- Carries a conduit clip on a robot arm's tube without drilling or marking it.
- Sits on tubes of 86 mm and 75 mm across; one part must fit both.
- A 20 mm wide strap, 1.5 mm thick, goes round tube and saddle and is drawn tight.
- The clip's round foot, 14 mm across, swivels on top of the strap. Its 3.5 mm tapping screw reaches 8.9 mm below the saddle's top, in the middle.
- The conduit slides freely through the clip, so the saddle carries little more than weight and friction.
- Oil mist and splashes.
- 12,000 a year.

A hollow curved to the large tube would rock on the small one, and one curved to the small tube would stand on the large one by its two sharp outer edges, which could mark it. A vee with 20° flanks touches either tube along two lines, about 15 mm from the middle on the large one and 13 on the small, so one mould serves both.

It is moulded in PA6, which is tough and stands oil. The body is an open box, 30 by 42 mm on top, with 2.5 mm walls and 1° of draft. The vee is cut across its two end walls, and those rest on the tube.

The strap bends over two top edges rounded to 5 mm, so it pulls evenly and does not chafe. The 30 mm length leaves 5 mm either side of it.

A boss 8 mm across reaches 9.5 mm below the top face, with a 2.8 mm hole. It takes the screw's full reach, and the tip stays clear of the tube.

The part in CadQuery (millimetres):

```python
"""Holder saddle."""

from math import radians, tan
import cadquery as cq

SADDLE, SADDLE_WALL, SADDLE_V = (30, 42, 13), 2.5, 20  # length, width, height over the tube
MOULD_DRAFT = 1


def drafted_block(length, width, top, radius):
    depth = 25
    spread = 2 * depth * tan(radians(MOULD_DRAFT))
    return (
        cq.Workplane("XY", origin=(0, 0, top))
        .rect(length, width)
        .workplane(offset=-depth)
        .rect(length + spread, width + spread)
        .loft(ruled=True)
        .faces(">Z")
        .edges("<Y or >Y")
        .fillet(radius)
    )


def saddle_outside():
    return drafted_block(SADDLE[0], SADDLE[1], 0, 5)


def saddle_vee():
    apex, wide = 2.5 - SADDLE[2], SADDLE[1]
    fall = apex - wide * tan(radians(SADDLE_V))
    return (
        cq.Workplane("YZ")
        .polyline([(0, apex), (-wide, fall), (-wide, -40), (wide, -40), (wide, fall)])
        .close()
        .extrude(SADDLE[0], both=True)
    )


def saddle_room():
    room = drafted_block(
        SADDLE[0] - 2 * SADDLE_WALL, SADDLE[1] - 2 * SADDLE_WALL, -SADDLE_WALL, 2.5
    )
    # boss for the swivel screw
    boss = cq.Solid.makeCone(
        4, 4 - 9.5 * tan(radians(MOULD_DRAFT)), 9.5, cq.Vector(0, 0, 0), cq.Vector(0, 0, -1)
    )
    screw = cq.Workplane("XY").circle(1.4).extrude(-12)
    return room.cut(cq.Workplane(obj=boss)).union(screw)


result = saddle_outside().cut(saddle_room()).cut(saddle_vee())
```
